This rail is the front of a shallow wooden tray, two of which shut face to face as a chess box. The tray is 295 mm long outside and 24 mm deep; a 3 mm panel glued underneath is part of that depth. The neighbours at each end are 9 mm thick and 21 mm high, and meet this rail at 45 degrees with two 2.9 x 10 mm dowels square to the joint, 9 and 18 mm above the panel's outer face.

On its outer face it carries either half of a metal clasp, centred on its length. Both halves are 0.8 mm plates held by two 2.2 x 6.4 mm truss-head screws, 21 mm apart and 7 mm below the rim. A tug on the shut box puts 50 N on the pair. The inner face shows when the box is open, so nothing may come through. Indoor use, sometimes damp hands. 60,000 a year.

Both halves of the clasp use the same screw positions, so one rail serves both trays. It is planed pine, 9 x 21 mm with the grain lengthwise, sawn to 45 degrees at both ends. It is varnished with the whole tray, after gluing and sanding, because the glue needs bare wood.

The screws reach 6.4 - 0.8 = 5.6 mm into the wood. Their pilot holes are 1.5 mm wide and 7 mm deep, which leaves 2 mm of wood behind them, so the inner face stays whole. Each screw takes 25 N of the tug.

The dowel holes are 3 mm, 0.1 mm over the dowel for glue, and 5.2 mm deep. They start 6.6 mm from the outer face and run toward it at 45 degrees, ending with 1.9 mm of wood to spare. The outer edge of the rim has a 0.4 mm chamfer for the hand.

The part in OpenSCAD (millimetres):

```openscad
// Clasp rail.

$fn = 96;

SIDE = 295;
TRAY_H = 24;
RAIL_T = 9;
EASE = 0.4; // chamfer on the trays' outer edges
PANEL_T = 3; // glued over the whole frame, so that the playing face runs to the seam
DOWEL_HOLE = 3;
DOWEL_DEPTH = 5.2;
// from the outer faces and the playing face
DOWEL_IN = 6.6;
DOWEL_HEIGHTS = [9, 18];
RAIL_SECTION = [[0, PANEL_T], [RAIL_T, PANEL_T], [RAIL_T, TRAY_H], [EASE, TRAY_H], [0, TRAY_H - EASE]];
TRUSS_PILOT = 1.5;
TRUSS_PILOT_L = 7;
// the screws of clasp plate and catch
FITTING_PITCH = 21;
FITTING_DROP = 7;
eps = 0.01;

// The dowel holes, square to the mitres.
module dowel_holes(length) {
    for (end = [-1, 1], z = DOWEL_HEIGHTS)
        translate([end * (length / 2 - DOWEL_IN), DOWEL_IN, z])
            rotate([90, 0, -45 * end])
                translate([0, 0, -eps])
                    cylinder(d = DOWEL_HOLE, h = DOWEL_DEPTH + eps);
}

// A mitred rail along X: its outer face lies on y = 0.
module make_rail(length) {
    difference() {
        intersection() {
            rotate([90, 0, 90])
                linear_extrude(length, center = true)
                    polygon(RAIL_SECTION);
            linear_extrude(TRAY_H)
                polygon([
                    [-length / 2, 0],
                    [length / 2, 0],
                    [length / 2 - RAIL_T, RAIL_T],
                    [RAIL_T - length / 2, RAIL_T]
                ]);
        }
        dowel_holes(length);
    }
}

difference() {
    make_rail(SIDE);
    for (end = [-1, 1])
        translate([end * FITTING_PITCH / 2, -eps, TRAY_H - FITTING_DROP])
            rotate([-90, 0, 0])
                cylinder(d = TRUSS_PILOT, h = TRUSS_PILOT_L + eps);
}
```
